Nitrogen for venting a vacuum chamber arrives in a thin tube and enters the end of a thicker manifold. Please design the piece that joins the two, in line and permanently.

From the manifold's end face as datum: the manifold is 316L tube, 12.7 mm outside and 6.7 mm bore, and its first side branch has its axis 15 mm inside. The vent tube, also 316L, is 6.35 mm outside with a 0.9 mm wall. It comes in on the same axis, and its end stops 3 mm outside the datum.

The joint belongs to a vacuum system that is pumped below 0.01 mbar. If the outlet is blocked, nitrogen at 2 bar pushes the tube out with 0.2 N/mm² x 32 mm² = 6 N. Valves heated to as much as 200 °C are close by. The bore should have no pockets that hold gas. One per machine, 40 a year.

Both tubes are 316L and the joint must hold vacuum for good, so the reducer is turned from 316L bar and welded to each.

Toward the manifold it has a spigot, 6.6 mm across and 3 mm long, that centres it in the 6.7 mm bore and stays well short of the branch. The body is 12.7 mm across, flush with the manifold, for an even outside seam.

The vent tube goes into a socket from the other end, 6.4 mm across and 3 mm deep. Its floor lies 3 mm from the manifold's face, where the tube has to stop. A 4.6 mm hole runs on through the spigot. It nearly matches the tube's 4.55 mm bore, so there is hardly a step to hold gas. The body is 6 mm long, which keeps the two welds 6 mm apart. The spigot's tip has a 0.5 mm chamfer.

CAD program (FreeCAD, mm):

```python
"""Header reducer."""

import FreeCAD as App
import Part
from FreeCAD import Vector

GAS_BORE = 4.6
SOCKET_D = 6.4
SOCKET = 3
HEADER_D = 12.7
HEADER_BORE = 6.7


def lead_in(piece, size, *rims):
    """Chamfers round edges about the z axis, each given as (diameter, z)."""
    circles = [edge for edge in piece.Edges if isinstance(edge.Curve, Part.Circle)]
    return piece.makeChamfer(size, [
        edge for d, z in rims for edge in circles
        if abs(2 * edge.Curve.Radius - d) + (edge.Curve.Center - Vector(0, 0, z)).Length < 0.01
    ])


def stepped(z, *steps):
    """Round steps on the z axis from z on, each (diameter, the z where it ends)."""
    cylinders = []
    for d, end in steps:
        cylinders.append(Part.makeCylinder(d / 2, end - z, Vector(0, 0, z)))
        z = end
    return cylinders[0].multiFuse(cylinders[1:]).removeSplitter()


reducer = stepped(-3, (HEADER_BORE - 0.1, 0), (HEADER_D, 2 * SOCKET))
reducer = reducer.cut(stepped(-3, (GAS_BORE, SOCKET), (SOCKET_D, 2 * SOCKET)))
reducer = lead_in(reducer, 0.5, (HEADER_BORE - 0.1, -3))

result = reducer
Part.show(result)
```
